A folding table leg is held open by a two-link brace with a knee. This is the link nearer the table top, and it also has to stop the knee.

Datum is the pin at its top end; the knee pin is 156 mm away. Both are 5 mm rivets. The other link starts at the knee. It is a flat bar 18 mm wide and 2.5 mm thick, and its near face is 3.9 mm from this part's face. The knee must stop 2.3 degrees past straight, against that bar's edge. A cross bar sits on the same edge from 44 mm beyond the knee.

Washers 12 mm across fill the gap between the links at the knee pin.

The brace carries 275 N, push or pull. 12,000 a year.

One pressed angle can be both link and stop. It is 2 mm S235, stamped and powder coated.

The flat web carries the brace load between two 5.3 mm holes. The flange along one edge runs on past the knee and forms the stop. Its toe ends 30 mm beyond the pin, clear of the cross bar at 44 mm.

The flange's inner face stands 10.2 mm from the pin line. At the toe, the other bar's edge has risen to that height when the knee is 2.3 degrees past straight. The flange reaches 7 mm out from the link's face. The bar lies between 3.9 and 6.4 mm, so its whole thickness lands.

With the knee pin 3 mm off the line of push, 275 N presses the toe with 275 x 3 / 30 = 27.5 N.

The flange also stiffens the thin web against buckling.

The part in CadQuery (millimetres):

```python
"""Upper link A."""

from math import asin, cos, sin
import cadquery as cq

SHEET_T = 2
UPPER_L = 156
LOWER_L = 142
LINK_W = 18
UPPER_HEEL, UPPER_TOE, FLANGE_W = 8, 30, 9
PAST_CENTRE = 3
RIVET_HOLE = 5.3
KNEE_LOCK = asin(PAST_CENTRE / UPPER_L) + asin(PAST_CENTRE / LOWER_L)
FLANGE_UP = (LINK_W / 2 + UPPER_TOE * sin(KNEE_LOCK)) / cos(KNEE_LOCK)  # its toe lands on the lower link


def make_upper_link():
    """An angle whose flange stops the knee."""
    back, tip, top = SHEET_T, SHEET_T - FLANGE_W, FLANGE_UP + SHEET_T
    length = UPPER_HEEL + UPPER_L + UPPER_TOE
    mid = length / 2 - UPPER_HEEL
    return (
        cq.Workplane("YZ", origin=(-UPPER_HEEL, 0, 0))
        .polyline([(-LINK_W / 2, 0), (-LINK_W / 2, back), (top, back), (top, tip), (FLANGE_UP, tip), (FLANGE_UP, 0)])
        .close()
        .extrude(length)
        .edges(cq.selectors.NearestToPointSelector((mid, FLANGE_UP, 0)))
        .fillet(SHEET_T)
        .edges(cq.selectors.NearestToPointSelector((mid, top, back)))
        .fillet(2 * SHEET_T)
        .faces(">Z")
        .workplane(origin=(0, 0, 0))
        .pushPoints([(0, 0), (UPPER_L, 0)])
        .hole(RIVET_HOLE)
    )


result = make_upper_link()
```
